- Insulates one coil side from the steel in a motor stator with 24 slots, fed from 200 V three-phase.
- Slot, in radii from the motor's axis: 5.8 mm wide at the tooth tips (40.5), widening between straight flanks to a round bottom of 4.1 mm radius centred at 50. Its area is 94 mm². The mouth towards the axis is 2.6 mm wide.
- The steel is 116 mm long, with sharp punched edges at both ends, over which the wires bend.
- A separate strip closes the mouth from inside the liner.
- The coil is drawn in through the mouth by machine and needs 80 mm²; the whole is then varnished.
- The winding may reach 140 °C.
- 480,000 a year.

Every tenth of a millimetre here is taken from the copper. A film of 0.25 mm follows about 32 mm of slot wall and so uses 8 of the 94 mm². Twice the thickness would use 16 and leave less than the 80 mm² that the coil needs, even before the closing strip.

The material is PET, as a class F laminate, which stands the 140 °C. Blanks are cut on a steel-rule die and formed hot over a mandrel to the slot's shape, so that they slide in and lie against the steel.

The liner is 122 mm long. It stands 3 mm out at each end, so the wires bend over film and not over the punched edges. Its legs run right up to the tooth tips at 40.5, which leaves the closing strip a long overlap inside them. The side towards the mouth stays open for the coil.

CAD program (build123d, mm):

```python
"""Slot liner. Its legs run up to the tooth tips."""

import math
from build123d import *

STACK_L = 116
SLOTS = 24
TOOTH = 4.8
SLOT_TOP = 40.5
SLOT_CENTRE = 50
SLOT_LEAN = 180 / SLOTS
SLOT_R = SLOT_CENTRE * math.sin(math.radians(SLOT_LEAN)) - TOOTH / 2
LINER_T, CUFF = 0.25, 3


def tan(degrees):
    return math.tan(math.radians(degrees))


def polar(r, degrees):
    return r * math.cos(math.radians(degrees)), r * math.sin(math.radians(degrees))


def slot_half_width(x, inset=0):
    """Half the width of the slot on +x, between parallel teeth."""
    return x * tan(SLOT_LEAN) - (TOOTH / 2 + inset) / math.cos(math.radians(SLOT_LEAN))


def slot_section(top, inset):
    """A slot from top outward, smaller all round by inset."""
    r = SLOT_R - inset
    x, y = polar(r, 90 + SLOT_LEAN)
    with BuildSketch() as section:
        with BuildLine():
            Polyline((SLOT_CENTRE + x, y), (top, slot_half_width(top, inset)), (top, -slot_half_width(top, inset)), (SLOT_CENTRE + x, -y))
            ThreePointArc((SLOT_CENTRE + x, -y), (SLOT_CENTRE + r, 0), (SLOT_CENTRE + x, y))
        make_face()
    return section.sketch


with BuildPart() as liner:
    with BuildSketch():
        add(slot_section(SLOT_TOP, 0))
        add(slot_section(SLOT_TOP - 1, LINER_T), mode=Mode.SUBTRACT)
    extrude(amount=STACK_L + 2 * CUFF)

result = liner.part
```
